Carries 10 A from a screw clamp to a relay contact inside a slim socket. All sizes in mm: x from the mid-plane, y from the lower end, z from the rear.

- Clamp: an M3 screw's tip bears at x 3.75, y 63.2, z 29.6, with 1.5 kN. The wire is pressed on from behind. A steel cage, 3.58 wide inside, slides on from +y and occupies y 60.8 to 65.6.
- Contact: two spring leaves, 4.8 wide and centred on x 0, are spot welded to opposite faces of a plane at y 43.1. They start at z 21.5 and need 3.5 of height. Electrodes come from both sides.
- Neighbours, to be kept 3 away: a live bar at x 2 to 6, y 48 to 52, rear face z 19.7; another at x below -2, front face z 11.1.
- Side wall at x 7.
- Supports can stand behind it.
- 500,000 a year, up to 70 °C ambient.

The path drops from the clamp, passes behind one live bar and rises to the contact. One bent strip does it without a joint. Brass C260 conducts, bends and welds well; it is stamped in a progressive die and tinned before welding.

I choose 0.76 mm strip. The tongue is 3.4 mm wide to pass the cage: 2.6 mm², or 3.9 A/mm² at 10 A. The screw and wire squeeze it from opposite faces, so the 1.5 kN does not bend it along its length. The leg turns down at y 60.6, 0.2 mm clear of the cage.

The run is 4 mm wide with its front face at z 15.5, which leaves 4.2 mm to the bar in front. It rises again at y 43.1. There a pad reaches sideways to x -2.4, between z 21.5 and 25, to back the full leaf width and stand clear for the electrodes. Inner bend radii are 0.65 mm, a little under the strip's thickness.

CAD program (CadQuery, mm):

```python
"""NO bar."""

import cadquery as cq

PLAY = 0.1
HALF = 7.8
LENGTH = 76.4
COLUMN = 3.75
NC_Y, TIER_RISE = 54.8, 8.4
NC_FACE, TIER_STEP = 61, 18.5
NO_Y, NO_FACE = NC_Y + TIER_RISE, NC_FACE - TIER_STEP  # screw height, face
WELL_DEPTH = 4
BLADE_PITCH = 5.2
COM_BLADE = 37.9
NO_BLADE = COM_BLADE + BLADE_PITCH
SCREW_L = 9
HEAD_SEAT = WELL_DEPTH - PLAY
TONGUE_DEPTH = HEAD_SEAT + SCREW_L
RELAY_LEAF_W = 4.8
RELAY_LEAF_Z = 21.5
BAR_T, BAR_R, BAR_W = 0.76, 0.65, 4
TONGUE_W, TONGUE_TIP, TONGUE_ROOT, LEG_OFFSET = 3.4, 2.4, 4, 2.6
LANE_X = COLUMN - TONGUE_W / 2
RUN_Z = 15.5  # front face
PAD_LAP = 3.5
PAD_TOP = RELAY_LEAF_Z + PAD_LAP


def box(x0, x1, y0, y1, z0, z1):
    """A plain block between these faces."""
    return cq.Workplane(origin=(x0, y0, z0)).box(x1 - x0, y1 - y0, z1 - z0, centered=False)


def along(corners):
    """Picks the edges that run through these (y, z) corners."""
    return lambda e: any(
        abs(e.Center().y - y) < 0.01 and abs(e.Center().z - z) < 0.01 for y, z in corners
    )


# Centre line of the load bar: tongue, leg to the rear, run down, and riser in the blade's plane
half_t = BAR_T / 2
tip = NO_Y + TONGUE_TIP
tongue = NO_FACE - TONGUE_DEPTH - half_t
leg = NO_Y - LEG_OFFSET - half_t
run = RUN_Z - half_t
blade = NO_BLADE

# Corners on the inside and the outside of the three bends
inner = [(leg + half_t, tongue - half_t), (leg - half_t, run + half_t), (blade + half_t, run + half_t)]
outer = [(leg - half_t, tongue + half_t), (leg + half_t, run - half_t), (blade - half_t, run - half_t)]

bar = (
    cq.Workplane("YZ", origin=(LANE_X, 0, 0))
    .polyline([
        (tip, tongue - half_t),
        inner[0],
        outer[1],
        outer[2],
        (blade - half_t, PAD_TOP),
        (blade + half_t, PAD_TOP),
        inner[2],
        inner[1],
        outer[0],
        (tip, tongue + half_t),
    ])
    .close()
    .extrude(BAR_W)
)
bar = bar.edges("|X").filter(along(inner)).fillet(BAR_R)
bar = bar.edges("|X").filter(along(outer)).fillet(BAR_R + BAR_T)

# The tongue is narrowed for the cage
bar = bar.cut(
    box(LANE_X + TONGUE_W, HALF, NO_Y - TONGUE_ROOT, LENGTH, NO_FACE - TONGUE_DEPTH - TONGUE_ROOT, NO_FACE)
)

# The bar keeps to its lane but for the pad, which stands clear for an electrode from each side
bar = bar.union(
    box(-RELAY_LEAF_W / 2, LANE_X, blade - half_t, blade + half_t, RELAY_LEAF_Z, PAD_TOP)
)

result = bar
```
